A cabinet's front panel, about 10 kg of folded steel sheet, stands on two upright pins 540 mm apart. To open it, one person tips its top outward by some 10° and lifts it off. Design the piece under the panel that drops over a pin; the same piece is used at both.

Take the pin's axis and the top of the beam below as datum. The beam ends 20 mm in front of the axis, and its upper edge is rounded to 3.5 mm. The pin has a shoulder 14 mm across and 2 mm high. Above that it is 8 mm across and tapers to its tip, 18 mm up. The panel's flat bottom flange lies 5 mm above the beam. It begins 27.5 mm in front of the axis, and the panel's face is at 63.5 mm; the bend between them takes up the last 3 mm. Nothing may show from the front.

When the panel is set down carelessly, one pin can take all its weight. Sixty a year.

Between the pin's shoulder and the panel's flange there are 3 mm, so a flat plate of 3 mm mild steel fills the gap and carries the panel at its right height. It is laser-cut, tumbled, and painted together with the panel.

If one tongue takes the whole 100 N, it bends where the flange begins, 27.5 mm from the pin: 100 × 27.5 ÷ (40 × 3²/6) = 46 MPa. A width of 40 mm is therefore ample.

The hole is 9 mm on an 8 mm pin. That 0.5 mm all round lets two holes 540 mm apart find their pins, and lets the panel tip. The plate then turns on the front of the pin's shoulder, and meets the beam's rounded edge only at 11.5°.

The plate runs from 14 mm behind the axis to 55.5 mm in front. So it lies under 28 mm of flange, stays 8 mm behind the panel's face, and leaves 5 mm of flat before the bend for a weld. Its corners are rounded to 4 mm.

The part in CadQuery (millimetres):

```python
"""Panel tongue. Welded under the front panel; drops over a pin of the base beam.
Origin on the pin's axis, in the plate's underside, 2 mm above the beam; x points to the front."""

import cadquery as cq

SHEET = 1.5
HALF_X = 413
TUBE_W = 40
BEAM_X = HALF_X - SHEET - TUBE_W / 2
PIN_HOLE = 8
DOOR_X = 455
TONGUE_T = 3
DOOR_TONGUE_X = (-14, DOOR_X - BEAM_X - 8)
DOOR_TONGUE_W = 40

x0, x1 = DOOR_TONGUE_X

result = (
    cq.Workplane("XY", origin=(x0, 0, 0))
    .box(x1 - x0, DOOR_TONGUE_W, TONGUE_T, centered=(False, True, False))
    .edges("|Z")
    .fillet(4)
    .faces(">Z")
    .workplane(origin=(0, 0, 0))
    .hole(PIN_HOLE + 1)
)
```
